- A slider, 9 mm thick, is clamped on a 5.95 mm steel rod and moves it to and fro between two plates. One of these parts on each side of the slider limits the travel.
- At mid-travel the slider is 12.5 mm from the front plate and 11.5 mm from the rear one.
- In use the rod moves 8.6 mm forward and 8.3 mm back. It must be stopped before 10 mm forward and 9 mm back.
- The rod passes the front plate in a 6.5 mm hole. In the rear plate it runs in a plastic bush, 8 mm outside, flush with the face.
- Load: up to 230 N, at 16 mm/s. Dry air.
- 40 a year, and both should be the same piece.

Both ends have to work with one length. The rear needs between 2.5 and 3.2 mm, the front between 2.5 and 3.9. I take 2.8 mm, which stops the rod at 9.7 mm forward and 8.7 back.

The outside is 10 mm, so at the rear the ring reaches past the 8 mm bush and lands on the plate as well. In front it bears on about 36 mm², and 230 N presses with 6 MPa. Acetal takes that, and softens the knock of metal on metal.

It is turned from rod. The bore is 5.9 mm, 0.05 under the steel rod, so it grips and can't wander. The grip carries no load, because each ring stands against the slider.

The model, in CadQuery:

```python
"""Pitch stop."""

import cadquery as cq

play = 0.05  # running and slip fits, off the shaft
tight = 0.05  # press fit of a plastic sleeve
rod_d = 6
sleeve_d = 10
sleeve_l = 2.8


def make_ring(outer_d, inner_d, z0, z1, edge=0.2):
    return (
        cq.Workplane("XY", origin=(0, 0, z0))
        .circle(outer_d / 2)
        .circle(inner_d / 2)
        .extrude(z1 - z0)
        .faces("|Z")
        .edges()
        .chamfer(edge)
    )


pitch_stop = (sleeve_d, rod_d - play - tight, 0, sleeve_l)

result = make_ring(*pitch_stop, edge=0.3)
```
